On a leash carabiner, an anodised eye of 7075-T6 aluminium turns on a 5 mm steel pin and is pulled down against a retaining collar. The collar is a split ring, 8 mm across with its outer edges rounded by 0.4 mm, fixed to the pin. Its seam would scrape the eye. Design a piece to go between them. The eye's face is flat, with a 5.2 mm hole. Eye and collar stand 1.0 mm apart when the leash is pulled, and the eye can lift a further 0.6 mm; that play may end up between 0.4 and 0.8 mm. Pulls reach 1 kN in use and 3.9 kN once, at breaking. Wet and gritty, never oiled. 100,000 a year, and pennies count.

A loose flat washer is enough: it can turn against either neighbour, and it covers the collar's seam. Stainless 304 strip suits the wet, and a compound die pierces and blanks it in one stroke, which is as cheap as it gets.

It is 1 mm thick, which keeps the eye's play at 0.6 mm. The hole is 5.2 mm, free on the pin. The outside is 8.5 mm, so it overhangs the collar all round and keeps the collar's edge off the eye. The rim is then 1.65 mm wide, more than one and a half thicknesses, so it blanks without distorting.

The collar backs the washer only from the 5.2 mm hole out to 7.2 mm, where its rounding starts: 19.5 mm². If the washer spreads nothing, that puts 1,000 / 19.5 = 51 MPa on the eye in a lunge and 200 MPa at the breaking load, both easy for the aluminium, which yields near 500 MPa.

CAD program (FreeCAD, mm):

```python
"""Thrust washer."""

import FreeCAD as App
import Part
from FreeCAD import Vector

SWIVEL_HOLE = 5.2
WASHER_D, WASHER_T = 8.5, 1
outside = WASHER_D
bore = SWIVEL_HOLE
height = WASHER_T

result = Part.makeCylinder(outside / 2, height).cut(
    Part.makeCylinder(bore / 2, height)
)
Part.show(result)
```
